- Carries a robot's wiring harness past a moving suspension arm, one on each side of the frame.
- Harness: up to ten cables, 4 to 7 mm thick, running fore and aft.
- It mounts on the outer face of an upright steel rib, 6 mm thick, whose top edge is 182 mm above the floor.
- Datum: that face, and the floor for height. The arm swings below and reaches up to 129 mm. Its inner side is 48 mm out from the rib. A deck lies at 196 mm.
- Lengthwise there are 90 mm each way from the middle before other brackets begin.
- Cables are laid in from above or from the side after the trough is fitted, and must not creep out over the edge when the robot drives.
- Quantity: 400 a year.

An open channel lets the harness be laid in from above and keeps it off the arm. It is laser-cut from 2 mm DC01, bent twice, tumbled so that no edge cuts a cable, and zinc-plated.

The floor's underside sits at 146 mm, 17 above the arm's highest point. The channel is 44 mm wide, 4 less than the distance to the arm. The back is 36 mm high, so it ends level with the rib's top edge, and it takes two M4 screws 130 mm apart above the cables. The outer lip is only 16 mm high, so a hand can reach over it. Inside, 40 × 14 mm gives 560 mm² below the lip; ten cables of 7 mm fill 385.

Six slots of 6 × 3 mm, in pairs at the middle and 60 mm to each side, take cable ties that hold the harness down. The length is 164 mm.

CAD program (CadQuery, mm):

```python
"""Cable trough. Its back lies against the rib's face at y = 0; z = 0 is its underside, 146 above the floor that the robot drives on."""

import cadquery as cq

CLEARANCE = {3: 3.4, 4: 4.5, 5: 5.5, 6: 6.6, 8: 9, 10: 11}
SHEET = 2
TROUGH_L = 164
TROUGH_W = 44
TROUGH_BACK = 36
TROUGH_LIP = 16
TROUGH_HOLES = [(-65, 27), (65, 27)]
TIE_SLOT, TIE_SLOTS = (6, 3), [(x, y) for x in (-60, 0, 60) for y in (12, 32)]

t = SHEET
length = TROUGH_L
width = TROUGH_W
holes = TROUGH_HOLES
slots = TIE_SLOTS

way = (
    cq.Workplane("YZ")
    .moveTo(0, TROUGH_BACK)
    .lineTo(0, 2 * t)
    .tangentArcPoint((2 * t, 0), relative=False)
    .lineTo(width - 2 * t, 0)
    .tangentArcPoint((width, 2 * t), relative=False)
    .lineTo(width, TROUGH_LIP)
    .lineTo(width - t, TROUGH_LIP)
    .lineTo(width - t, 2 * t)
    .tangentArcPoint((width - 2 * t, t), relative=False)
    .lineTo(2 * t, t)
    .tangentArcPoint((t, 2 * t), relative=False)
    .lineTo(t, TROUGH_BACK)
    .close()
    .extrude(length / 2, both=True)
)
way = way.cut(cq.Workplane("XZ").pushPoints(holes).circle(CLEARANCE[4] / 2).extrude(-t))
way = way.cut(cq.Workplane("XY").pushPoints(slots).slot2D(*TIE_SLOT).extrude(t))  # for cable ties

result = way
```
